A cable chain's moving end is held above a robot carriage by a leaning sheet-metal channel. This part is the base the channel is welded to, and it is screwed to the carriage's deck.

Datum: the middle of the channel's footprint; x along the track toward the drive end, y across.
- The channel's footprint is 80 mm in x and 180 in y. It is open toward -x and leans toward +x.
- Tilting moment toward +x: 150 N m.
- The deck has M8 threads at x -22 and 14, y ±55.
- A 6 mm oil tube goes down through an 18 mm hole in the deck at x 18, y -73, and must not chafe.
- An earth lug with an M6 screw sits on the deck itself at x 18, y 0. Its ring is 12 mm across, and its shank turns straight up 8 mm from the screw's middle.
- The deck ends at x = 63, and another part stands at y = -97.
- 80 a year.

This is a flat plate, laser cut from 6 mm S235, so all holes come with the outline and nothing is machined.

Its size follows the channel: 192 mm across leaves 6 mm outside each wall for a fillet weld, and 1 mm to the neighbour. Along the track it is 105 mm, which puts its front edge 52 mm ahead of the middle. The bracket tips about that edge. The rear screws are 74 mm behind it, so 150 N m pulls them with about 2 kN together, little for two M8.

All four 9 mm screw holes lie inside the channel, where a key reaches them from the open side.

The oil tube gets a 12 mm hole, which takes a rubber grommet. A 20 mm hole around the earth screw lets the lug lie on the deck, so the earth path does not depend on the painted plate.

The part in build123d (millimetres):

```python
"""Bracket foot."""

from build123d import *

BRACKET_T = 6
BRACKET_FOOT = (105, 192)
BRACKET_PITCH, OIL_HOLE, OIL_HOLE_AT, BOND_HOLE, BOND_AT = (36, 110), 12, (18, -73), 20, (18, 0)
BRACKET_SCREWS = [(a * BRACKET_PITCH[0] / 2 - 4, b * BRACKET_PITCH[1] / 2) for a in (-1, 1) for b in (-1, 1)]
CLEAR = {4: 4.5, 5: 5.5, 6: 6.6, 8: 9, 10: 11, 12: 13.5, 16: 17.5}

with BuildPart() as p:
    with BuildSketch():
        RectangleRounded(*BRACKET_FOOT, 5)
    extrude(amount=BRACKET_T)
    with Locations(*BRACKET_SCREWS):
        Hole(CLEAR[8] / 2)
    with Locations(OIL_HOLE_AT):
        Hole(OIL_HOLE / 2)
    with Locations(BOND_AT):
        Hole(BOND_HOLE / 2)  # the deck's earth lug lies in it

result = p.part
```
